Design the piece that closes a condenser core at its top and, turned over, at its bottom: 800 a year for 400 machines. It is furnace brazed to the core and carries it, about 6 kg, from a flat steel wall. The fins must carry nothing.

Take the middle of the core's end face as datum, y along the core, x away from the wall.
- Wall face: x = -24.5.
- Fins: x from -11 to 11, between the headers.
- Two round headers, 32 mm, pass through at y = ±280, x = 0, and run on past the core's end.
- Wall screws, 4.2 mm self-tapping: y = -255, 0 and 255, 12 mm beyond the end face.

The whole core must stay within the furnace's 600 mm, measured along y. Air must not slip between core and wall at this end.

Two millimetre 3003 sheet brazes with the core and bends easily, so this is a laser-cut blank with two folds.

A 20 mm leg along the full 580 mm lies on the wall and takes the three screws in 3.2 mm pilot holes. The web bridges the gap to the core, which shuts off the air there. A second 20 mm leg behind the core stiffens the web; it stops short of the headers, at 506 mm.

Each header sits in a 32.1 mm eye, so the load goes from header to web to wall and bypasses the fins. A closed eye with the same 7 mm of metal round it would make the piece 606 mm long, too much for the furnace. I therefore leave the eyes open at the ends: the sheet stops 10 mm past the header's axis and still grips 257 degrees of it.

The piece is symmetrical about its middle, so one part serves top and bottom.

The part in CadQuery (millimetres):

```python
"""Coil channel. Closes the core above and below, and is screwed to the front wall; it carries both headers, which are brazed into its eyes."""

import cadquery as cq

PILOT = 3.2
BRAZE_GAP = 0.1
LENGTH = 940
END = LENGTH / 2
SHEET = 1.5
BRACKET_T = 2
INNER = END - SHEET
INLET_Y = -14
COIL_X = -444
HEADER_Y = (INLET_Y - 280, INLET_Y + 280)
HEADER_D = 32
COIL_DEEP = 22
CHANNEL_SCREWS, CHANNEL_LEG, CHANNEL_HOLE_Z = (-255, 0, 255), 20, 12
EYE_R, EYE_PAST = 23, 10  # a channel's open eye reaches 257 degrees round its header, and keeps the core within the furnace's 600


def folded(t, leg_x, floor_x, leg, half_length):
    """A sheet with a floor and one upright leg, bent to an inside radius of one thickness."""
    inside = leg_x + (t if floor_x > leg_x else -t)
    return (
        cq.Workplane("XZ")
        .polyline([(leg_x, leg), (leg_x, 0), (floor_x, 0), (floor_x, t), (inside, t), (inside, leg)])
        .close()
        .extrude(half_length, both=True)
        .edges(cq.selectors.NearestToPointSelector((leg_x, 0, 0)))
        .fillet(2 * t)
        .edges(cq.selectors.NearestToPointSelector((inside, 0, t)))
        .fillet(t)
    )


wall, edge, half = -INNER - COIL_X, COIL_DEEP / 2, (HEADER_Y[1] - HEADER_Y[0]) / 2
behind, end, short = edge + 2 * BRACKET_T, half + EYE_PAST, half - EYE_R - 2 * BRACKET_T

eyes = (
    cq.Workplane("XY")
    .pushPoints([(EYE_R / 2, s * (half + (EYE_PAST - EYE_R) / 2)) for s in (-1, 1)])
    .rect(EYE_R, EYE_R + EYE_PAST)
    .extrude(BRACKET_T)
    .edges("|Z")
    .fillet(4)
)
header_holes = (
    cq.Workplane("XY", origin=(0, 0, -5))
    .pushPoints([(0, -half), (0, half)])
    .circle((HEADER_D + BRAZE_GAP) / 2)
    .extrude(10)
)
screw_holes = (
    cq.Workplane("YZ", origin=(wall - 5, 0, 0))
    .pushPoints([(y, CHANNEL_HOLE_Z) for y in CHANNEL_SCREWS])
    .circle(PILOT / 2)
    .extrude(10)
)

result = (
    folded(BRACKET_T, wall, edge, CHANNEL_LEG, end)
    .union(folded(BRACKET_T, behind, 0, CHANNEL_LEG, short))
    .union(eyes)
    .cut(header_holes)
    .cut(screw_holes)
)
```
